A slide on a packaging head leans 8.5° from the vertical and hangs from a horizontal tube. This part joins the slide's mount plate to that tube. Datum: the slide's centre line (y = 0) and its lower end (z = 0), on the mounting face.

- Mounting face: the back of the valve block's 3 mm bracket, which lies on the mount plate; bolts and dowels pass through it.
- Mount plate side: two M8 bolts at y 59, z 49 and 115, reaching 11 mm past the mounting face; two 5 mm dowels at y 45, z 45 and 122.
- Tube: stainless, 30 mm outside, joined for good. Its axis meets the mounting face at y 98, z 104.1 and falls 8.5° from the face's normal going back.
- Load, along z at y = 0: 390 N, 40 mm in front of the face, or 150 N, 270 mm in front of it.
- Keep clear: screw heads at y below 25; a valve block above z 165.
- The slide must return to the same place after removal.
- Dry, crumbs, wiped daily.
- 10 a year.

The tube sits well to one side of the bolts, so a flat plate with an ear is the shortest path between them. I cut it by laser from 10 mm stainless 304, which welds to the tube. The thickness comes from the threads: M8 gets 10 mm of engagement, and no nuts have to be held behind the plate.

The tube passes right through the ear and can be welded on both faces. Because it leans 8.5°, a round hole would bind. The opening is a slot 30.3 mm wide and 32.1 mm high, centred at z 103.3.

At the ear's root the plate is 55 mm high. The nearer load bends it there with 390 × 0.076 = 30 N m, 6 MPa over 5040 mm³. The farther one twists it with 150 × 0.275 = 41 N m, about 25 MPa of shear. The dowel holes are reamed to 4.98 mm, so the pins stay in this part and the slide comes back to its place.

CAD program (FreeCAD, mm):

```python
"""Tube flange. Takes the mount plate's two far bolts and two dowels; the cross tube passes through its ear at the slide's lean, and is welded on both sides."""

import math
import FreeCAD as App
import Part
from FreeCAD import Vector

PLATE = 3
DOWEL = 5
DOWEL_TIGHT = 0.02
SLIDE_AT, LEAN = (141, 0, 306), 8.5
SLIDE_H = 66
MOUNT_T = 6
MOUNT_BOLTS = [(y, z) for y in (-59, 59) for z in (49, 115)]
CARRIER_X = SLIDE_H + MOUNT_T
FLANGE_T, FLANGE_Y, FLANGE_Z, FLANGE_EAR = 10, (35, 76, 124), (35, 132), 77  # the cross tube's end plate
FLANGE_DOWELS = [(45, 45), (45, 122)]
CROSS_D = 30
CROSS_PLAY = 0.3
CROSS_Y = 98
CROSS_Z = 420


def tan(angle):
    return math.tan(math.radians(angle))


def outline(thickness, *corners):
    """A polygon plate on the YZ plane; a corner's third number rounds it."""
    points = [Vector(0, y, z) for y, z, radius in corners]
    plate = Part.Face(Part.makePolygon(points + points[:1])).extrude(Vector(thickness, 0, 0))
    for y, z, radius in corners:
        middle = Vector(thickness / 2, y, z)
        plate = plate.makeFillet(radius, [e for e in plate.Edges if e.CenterOfMass.distanceToPoint(middle) < 0.01])
    return plate


def slot(y, z, length, width, depth):
    """A round-ended slot along Z, cut along X."""
    r, half = width / 2, (length - width) / 2
    a, b = Vector(0, y + r, z + half), Vector(0, y - r, z + half)
    c, d = Vector(0, y - r, z - half), Vector(0, y + r, z - half)
    wire = Part.Wire([
        Part.Arc(a, Vector(0, y, z + half + r), b).toShape(),
        Part.LineSegment(b, c).toShape(),
        Part.Arc(c, Vector(0, y, z - half - r), d).toShape(),
        Part.LineSegment(d, a).toShape(),
    ])
    return Part.Face(wire).extrude(Vector(depth, 0, 0))


def hole(y, z, diameter):
    return Part.makeCylinder(diameter / 2, FLANGE_T, Vector(0, y, z), Vector(1, 0, 0))


FAR_BOLTS = MOUNT_BOLTS[2:]

(inner, step, outer), (low, high), slant = FLANGE_Y, FLANGE_Z, math.cos(math.radians(LEAN))
tube_z = (CROSS_Z - SLIDE_AT[2]) / slant - (CARRIER_X + PLATE + FLANGE_T / 2) * tan(LEAN)

flange = outline(FLANGE_T, (inner, low, 6), (step, low, 6), (step, FLANGE_EAR, 6), (outer, FLANGE_EAR, 12), (outer, high, 12), (inner, high, 6))
cuts = [slot(CROSS_Y, tube_z, CROSS_D / slant + FLANGE_T * tan(LEAN) + CROSS_PLAY, CROSS_D + CROSS_PLAY, FLANGE_T)]
cuts += [hole(y, z, 8) for y, z in FAR_BOLTS]  # M8
cuts += [hole(y, z, DOWEL - DOWEL_TIGHT) for y, z in FLANGE_DOWELS]

result = flange.cut(cuts)
Part.show(result)
```
